- Moving wall of a small vacuum pump for sampled air; two per pump, 600 a year.
- Datum: the housing's outer face, where a valve plate closes on the rim.
- The rim lies in a recess 48.4 mm across and 1.2 mm deep, round a 42 mm bore that is 6 mm deep from the datum. Above the datum the valve plate is hollowed 42 mm across and 2.7 mm deep, and 6.2 mm deep in the middle 30 mm, where the outer disc moves.
- The middle is gripped between two discs 28 mm across, 1.2 mm apart; an 8 mm boss passes through.
- The discs move ±2 mm, 3,000 times a minute, for 24 hours at a time.
- Up to 10 kPa of vacuum on the valve plate's side.
- −20 to 45 °C.

Flexing 3,000 times a minute, the rubber should roll, not stretch. Between the discs and the bore there is a ring only 7 mm wide, so I put one round fold in it, 6.5 mm across and 1 mm thick. The fold holds nearly 2 mm more length than its width; a 2 mm stroke asks for 0.3 mm.

The fold hangs 1.75 mm below the underside, into the housing. With the stroke it reaches 3.75 mm down, and 4.8 mm is free. The other face stays level, so the valve plate can sit close.

The rim is flat and 1.5 mm thick, and so is the outer edge of the middle, a ring 3 mm wide between the discs. The 1.2 mm gaps squeeze both 20%, which grips and seals the rim without an O-ring. Inside the ring, within 22 mm across, I thin the middle to 1 mm from below. Rubber keeps its volume: at 1.5 mm throughout, about 170 mm³ would have to flow out, 1.5 mm past the discs, where it would crowd the fold, or else it would keep the discs from closing on the boss. The ring displaces only about 70 mm³, and can spread inward as well as outward, since the discs leave 0.2 mm, or 66 mm³, free at the thin part. I choose silicone, since it stays supple at −20 °C, compression-moulded in a simple two-part tool. Life, and whether the vacuum can turn the fold over, must be tested.

CAD program (OpenSCAD, mm):

```openscad
/*
Diaphragm. A flat centre and rim, with a fold between them.

Drawn unsqueezed. z = 0 is the underside, 1.2 mm below the housing's outer face; +z points to the valve plate.
*/

$fn = 180;

CHAMBER_D = 42;
RIM_D = 48;
WEB = 1.5;
DISC = 28;
BOSS_D = 8;
THIN_D = 22;  // thinned from below, so that the discs squeeze only a ring at their edge
THIN_T = 1;
FOLD_R = (DISC + CHAMBER_D) / 4;
FOLD_W = 6.5;
FOLD_T = 1;

outer_r = FOLD_W / 2;
inner_r = outer_r - FOLD_T;
fold_a = asin(WEB / outer_r);  // angle from the top of the web to the fold's edge at the underside

// Points of an arc about the centre of the fold, from angle a to angle b
function fold_arc(r, a, b, steps = 32) = [
    for (i = [0:steps])
        let (t = a + (b - a) * i / steps)
        [FOLD_R + r * cos(t), WEB + r * sin(t)]
];

rotate_extrude()
    polygon(concat(
        [
            [BOSS_D / 2, WEB - THIN_T],
            [THIN_D / 2, WEB - THIN_T],
            [THIN_D / 2, 0]
        ],
        fold_arc(outer_r, 180 + fold_a, 360 - fold_a),
        [
            [RIM_D / 2, 0],
            [RIM_D / 2, WEB]
        ],
        fold_arc(inner_r, 360, 180),
        [[BOSS_D / 2, WEB]]
    ));
```
